- Closes the angle sensor's space at the back of a motor; it comes off for service.
- Datum: the flat rear face of the motor's end shield, and the shaft axis.
- Shield: a round pilot, 87.95 across, stands 2 mm out of the face. An 88 × 1.5 O-ring lies round it.
- Four M4 screws on a 110 circle, at 45°; each is 12 long with a 9.5 mm deep thread.
- Inside, the sensor and its plug need 75 across; the turning shaft end with its screw reaches 27 mm behind the face.
- Beside the cover an earth lug, 8 across, is screwed down 56 mm from the axis, level with it.
- 60 mm of free length behind the face.
- No running load. Dust and water jets, IP65; −20 to 100 °C.
- 3,000 a year.

With no load to carry, the cover only has to seal and clear a turning shaft end. It is a thin cap, die-cast in A380, which at 3,000 a year needs machining only at its mouth.

The wall is 2.5 mm thick with 2° of draft. The inner floor lies 28.5 mm behind the shield, 1.5 mm clear of the shaft's screw, and the cap ends at 31 mm.

The flange is a 98 mm rounded square, 4 mm thick. Its corners reach the screws on the 110 mm circle, while its flat sides stay 3 mm clear of the earth lug. Under the flange, M4 × 12 screws use 8 mm of thread.

One turning cut makes the flat face, the 88 mm bore that centres on the pilot, and a step 2 mm wide and 1.15 mm deep. The step squeezes the 1.5 mm O-ring while the flange lies metal to metal. The screw holes are cast.

The model, in OpenSCAD:

```openscad
// Rear cover. z runs forward along the shaft's axis; the shield's rear face is at z = -200, and the cap reaches back from it to z = -231.

$fn = 192;

REAR_FACE = -200;
STOCK = 0.6;
CORE_DRAFT = 2;
FLANGE_DRAFT = 3;
LEAD_IN = 0.2;
CORD_ROOM = 1.15;
CORD_WIDTH = 2;
PLATFORM_D = 88;
COVER_END = -231;
COVER_WALL = 2.5;
COVER_FLANGE = 98;
COVER_FLANGE_T = 4;
COVER_FLANGE_R = 14;
COVER_CIRCLE = 110;
CLEAR_M4 = 4.5;
COVER_SEAT = REAR_FACE - COVER_FLANGE_T;
eps = 0.01;

// How far a drafted wall leans over a length.
function lean(length, degrees) = abs(length) * tan(degrees);

function unit(v) = v / norm(v);

// A contour with corner k filleted.
function filleted(points, k, radius, steps = 24) =
    let (
        p = points[k],
        u = unit(points[k - 1] - p),
        v = unit(points[k + 1] - p),
        half = acos(u * v) / 2,
        c = p + unit(u + v) * radius / sin(half),
        s = p + u * radius / tan(half) - c,
        e = p + v * radius / tan(half) - c,
        a0 = atan2(s[1], s[0]),
        a1 = atan2(e[1], e[0])
    )
    concat(
        [for (i = [0 : k - 1]) points[i]],
        [for (j = [0 : steps])
            let (a = a0 + (a1 - a0) * j / steps)
            c + radius * [cos(a), sin(a)]],
        [for (i = [k + 1 : len(points) - 1]) points[i]]
    );

// A drafted core pin that is d across at z0 and narrows down toward z1.
module pin(d, z0, z1, degrees = CORE_DRAFT) {
    translate([0, 0, z1 - eps])
        cylinder(h = z0 - z1 + 2 * eps,
                 r1 = d / 2 - lean(z0 - z1 + eps, degrees),
                 r2 = d / 2 + lean(eps, degrees));
}

// The square flange, drafted toward its seat.
module flange(z0, z1) {
    c = COVER_FLANGE / 2 - COVER_FLANGE_R;
    hull()
        for (x = [-c, c], y = [-c, c])
            translate([x, y, z1])
                cylinder(h = z0 - z1,
                         r1 = COVER_FLANGE_R - lean(z0 - z1, FLANGE_DRAFT),
                         r2 = COVER_FLANGE_R);
}

// A round cap over the resolver
module rear_cover_casting() {
    mouth = REAR_FACE + STOCK;
    inner = PLATFORM_D / 2 - STOCK + 0.2;
    outer = inner + COVER_WALL;
    depth = COVER_END - mouth;
    difference() {
        union() {
            flange(mouth, COVER_SEAT);
            rotate_extrude()
                polygon(filleted([
                    [0, mouth],
                    [outer, mouth],
                    [outer - lean(depth, CORE_DRAFT), COVER_END],
                    [0, COVER_END]
                ], 2, 4));
        }
        rotate_extrude()
            polygon(filleted([
                [0, mouth + eps],
                [inner + lean(eps, CORE_DRAFT), mouth + eps],
                [inner - lean(depth + COVER_WALL, CORE_DRAFT), COVER_END + COVER_WALL],
                [0, COVER_END + COVER_WALL]
            ], 2, 1.5));
        for (a = [45 : 90 : 315])
            rotate([0, 0, a])
                translate([COVER_CIRCLE / 2, 0, 0])
                    pin(CLEAR_M4 + 0.5, mouth, COVER_SEAT, FLANGE_DRAFT);
    }
}

// All that is turned away in front of the flange, the cord's step and the seat.
module cover_cut() {
    seat_r = PLATFORM_D / 2;
    cord_r = seat_r + CORD_WIDTH;
    cord_z = REAR_FACE - CORD_ROOM;
    rotate_extrude()
        polygon([
            [COVER_CIRCLE / 2 + 12, REAR_FACE + 2],
            [COVER_CIRCLE / 2 + 12, REAR_FACE],
            [cord_r, REAR_FACE],
            [cord_r, cord_z],
            [seat_r + LEAD_IN, cord_z],
            [seat_r, cord_z - LEAD_IN],
            [seat_r, COVER_SEAT],
            [seat_r - 1.5, COVER_SEAT],
            [seat_r - 1.5, REAR_FACE + 2]
        ]);
}

difference() {
    rear_cover_casting();
    cover_cut();
}
```
